This is the back of an outdoor electronics box on a camera dolly's hub, 120 a year. Depths are from the hub's axis, positions (across, up) from the middle of its flat face, 54 mm wide and 74 mm high, at 42 mm. That face has M4 threads at (19.5, 15) and (−19.5, −15), a cable window 30 × 13 mm centred at (0, −30.5), and a 40 × 24 mm video module stuck to it at (−6.5, 21.5), which the hub must cool. A 70 × 54 mm circuit board lies at 51.4 mm, with 2.2 mm tapping screws at (±31.5, ±21). The cover, 84 × 74 mm outside with 8 mm corners and 2 mm walls, presses a foam gasket on the base at 45 mm; its 2.2 mm tapping screws enter through top and bottom at 49.5 mm depth, 30 mm each side of the middle.

Hub face and gasket plane are 3 mm apart, so the base is a 3 mm plate with posts. At 120 a year, printing it in PA12 powder needs no tool and builds the posts in one piece with it.

The plate is 74 mm wide at the hub and slopes out to 84 mm, but its last 0.8 mm stand square, so the gasket has a full rim to lie on. Four 6 mm posts, 6.4 mm high, carry the board, with 1.7 mm pilot holes for the tapping screws. Four 6 × 6 mm blocks take the cover's screws from above and below, and stop 0.3 mm short of its walls.

The opening for the video module is 0.3 mm larger all round, so the module touches the metal hub and not the plastic. A second opening, 30 × 10.5 mm, meets the cable window and leaves a 2.5 mm rim below it. The two M4 holes are countersunk, so the screw heads take no room behind the board.

Beside the module's opening only 0.3 mm of the hub's face backs the plate, too little to keep rain from running in behind the board. So a 3 mm bead of silicone sealant goes on the hub before the base is screwed on: along the top edge of that face, and down both sides just outside its edges, where the hub curves away behind the plate and leaves the bead room. The silicone is a neutral-cure one, which gives off no acid to corrode the contacts. What squeezes into the module's opening is wiped off before the module goes in, so that the module still lies on bare metal. To take the base off, the bead is cut, and a new one is laid afterwards.

The model, in build123d:

```python
"""Box base."""

import math
from functools import cache
from build123d import *

CLEAR = {2.5: 2.9, 3: 3.4, 4: 4.5, 5: 5.5, 6: 6.6}  # clearance holes, ISO 273
SINK = 2.24  # countersink of ISO 10642, in screw diameters
CORE_H = 37
PAD_R, PAD_SCREWS = 42, ((19.5, 15), (-19.5, -15))  # depth of the hub's flat face, and its M4 threads
RING_H = 13
WINDOW_W = 30
WINDOW_Z = (2.5 - CORE_H, RING_H - CORE_H)
BOX_X = (45, 63, 81)  # back, shoulder and face of the interface box
BOX_BACK = (84, 74)
BOX_WALL = 2
BASE_RIM = 0.8  # the base ends in a square rim behind the gasket
BOX_SCREWS = ((49.5, -30), (49.5, 30))
BOARD_HOLES = [(y, z) for y in (-31.5, 31.5) for z in (-21, 21)]
POWER_X = 51.4
LINK_SIZE = (40, 24)
LINK_AT = (-6.5, 21.5)


def on_level(points, z):
    return [(x, y, z) for x, y in points]


def on_front(points, x):
    return [(x, y, z) for y, z in points]


def polygon(*points, plane=Plane.XY):
    with BuildSketch(plane) as sketch:
        with BuildLine():
            Polyline(*points, close=True)
        make_face()
    return sketch.sketch


def half_section(*points):
    """(radius, z) corners of a piece that is turned about z."""
    return polygon(*points, plane=Plane.XZ)


def rounded(w, h, r, plane=Plane.XY, at=((0, 0),)):
    with BuildSketch(plane) as sketch:
        with Locations(*at):
            RectangleRounded(w, h, r) if r else Rectangle(w, h)
    return sketch.sketch


def discs(d, plane=Plane.XY, at=((0, 0),), bore=0):
    with BuildSketch(plane) as sketch:
        with Locations(*at):
            Circle(d / 2)
            if bore:
                Circle(bore / 2, mode=Mode.SUBTRACT)
    return sketch.sketch


def holes(points, toward, d, depth, counterbore=None, sink=0, lead=0):
    """Holes from points on a face, with a counterbore (d, depth), a countersink's diameter or a lead-in."""
    mouth = max(sink, d + 2 * lead)
    if counterbore:
        top = [(counterbore[0] / 2, 0), (counterbore[0] / 2, counterbore[1]), (d / 2, counterbore[1])]
    else:
        top = [(mouth / 2, 0), (d / 2, (mouth - d) / 2)] if mouth > d else [(d / 2, 0)]
    cutter = Solid.revolve(half_section((0, 0), *top, (d / 2, depth), (0, depth)).face(), 360, Axis.Z)
    add([cutter.moved(Location(Plane(p, z_dir=toward))) for p in points], mode=Mode.SUBTRACT)


def forward(sketch, x0, x1, mode=Mode.ADD):
    """Extrudes a sketch that lies on Plane.YZ from x0 to x1."""
    extrude(sketch.moved(Pos(x0, 0, 0)), amount=abs(x1 - x0), dir=(math.copysign(1, x1 - x0), 0, 0), mode=mode)


@cache
def make_box_base():
    """A bead of silicone seals its back to the hub, along the top and both sides."""
    back, (w, h) = BOX_X[0], BOX_BACK
    with BuildPart() as base:
        loft([rounded(w - less, h, 8, Plane.YZ.offset(x)) for x, less in ((PAD_R, 10), (back - BASE_RIM, 0), (back, 0))], ruled=True)
        forward(discs(6, Plane.YZ, BOARD_HOLES), back, POWER_X)
        for way in (1, -1):
            top = way * (h / 2 - BOX_WALL - 0.3)
            forward(rounded(6, 6, 1, Plane.YZ, [(y, top - way * 3) for _, y in BOX_SCREWS]), back, BOX_SCREWS[0][0] + 4)
            holes(on_level(BOX_SCREWS, top), (0, 0, -way), 1.7, 6)
        holes(on_front(BOARD_HOLES, POWER_X), (-1, 0, 0), 1.7, 7)
        holes(on_front(PAD_SCREWS, back), (-1, 0, 0), CLEAR[4], 3, sink=4 * SINK)
        forward(rounded(WINDOW_W, WINDOW_Z[1] - WINDOW_Z[0], 2, Plane.YZ, [(0, sum(WINDOW_Z) / 2)]), PAD_R, back, Mode.SUBTRACT)
        forward(rounded(LINK_SIZE[0] + 0.6, LINK_SIZE[1] + 0.6, 0, Plane.YZ, [LINK_AT]), PAD_R, back, Mode.SUBTRACT)
    return base.part


result = make_box_base()
```
